Three flat links of a robot's gripper turn on posts that stand on its palm plate. Each post must hold its link at the right height and let it turn freely after the fastener is fully tight. Three are made a year.

- The palm is a 2 mm aluminium plate with 3.2 mm holes. An M3 screw and lock nut clamp post and plate together, with a washer 7 mm across on top.
- The links are 2 mm aluminium with reamed 5 mm holes. Their undersides run 5 mm above the palm's face.
- Two of the posts stand 9 mm apart.
- Side load at the link: up to 430 N when the motor stalls with only one jaw blocked.
- The gripper runs dry; grease could reach a patient's medicine.

Running dry on aluminium suggests brass, and a stepped round post with a bore is plain lathe work from free-cutting bar.

The foot is 7 mm across, like the washer, which leaves 2 mm between the two close posts. It is 4.9 mm high. Above it a 4.95 mm journal, 2.2 mm long, carries the link with 0.05 mm of play in the hole. The screw clamps washer, post and plate into one stack. The link keeps 0.2 mm of end play however tight the nut is. A 0.1 mm chamfer leads the link on.

The bore is 3.1 mm for the M3 screw. With 430 N at mid-link, 1.1 mm above the step, the journal bends at about 47 MPa. At the foot, 6 mm down, it is about 80 MPa. To keep the foot flat on the plate then takes about 2.5 kN of clamping, close to all that an M3 screw can give, so this is to be tested.

That clamping sets the chamfer and the bar. The bar is half-hard brass, which yields at about 310 MPa. A 0.3 mm chamfer would leave 6.8 mm² of rim under the washer, where 2.5 kN presses with about 370 MPa. The 0.1 mm chamfer leaves 9.7 mm² and about 260 MPa. At the step, clamping and bending together also come to about 260 MPa.

CAD program (FreeCAD, mm):

```python
"""Pivot pillar, of half-hard free-cutting brass."""

import FreeCAD as App
import Part
from FreeCAD import Vector

METAL = 2
LEAD_IN = 0.1  # chamfer on the journal's end; a larger one leaves the washer too little rim
EAR_T = 2.5
HORN_Z = 17.5
STANDOFF_L = 8
PIVOT_D = 5
PIVOT_PLAY = 0.05
GEAR_Z = HORN_Z - EAR_T - STANDOFF_L

BUSH_R = (PIVOT_D - PIVOT_PLAY) / 2
BUSH_BORE = 3.1
PILLAR_R = 3.5
PILLAR_PROFILE = [(PILLAR_R, 0), (PILLAR_R, GEAR_Z - METAL - 0.1), (BUSH_R, GEAR_Z - METAL - 0.1),
                  (BUSH_R, GEAR_Z + 0.1 - LEAD_IN), (BUSH_R - LEAD_IN, GEAR_Z + 0.1)]
profile = [(BUSH_BORE / 2, 0), *PILLAR_PROFILE, (BUSH_BORE / 2, PILLAR_PROFILE[-1][1])]

wire = Part.makePolygon([Vector(r, 0, z) for r, z in profile + profile[:1]])
result = Part.Face(wire).revolve(Vector(0, 0, 0), Vector(0, 0, 1), 360)
Part.show(result)
```
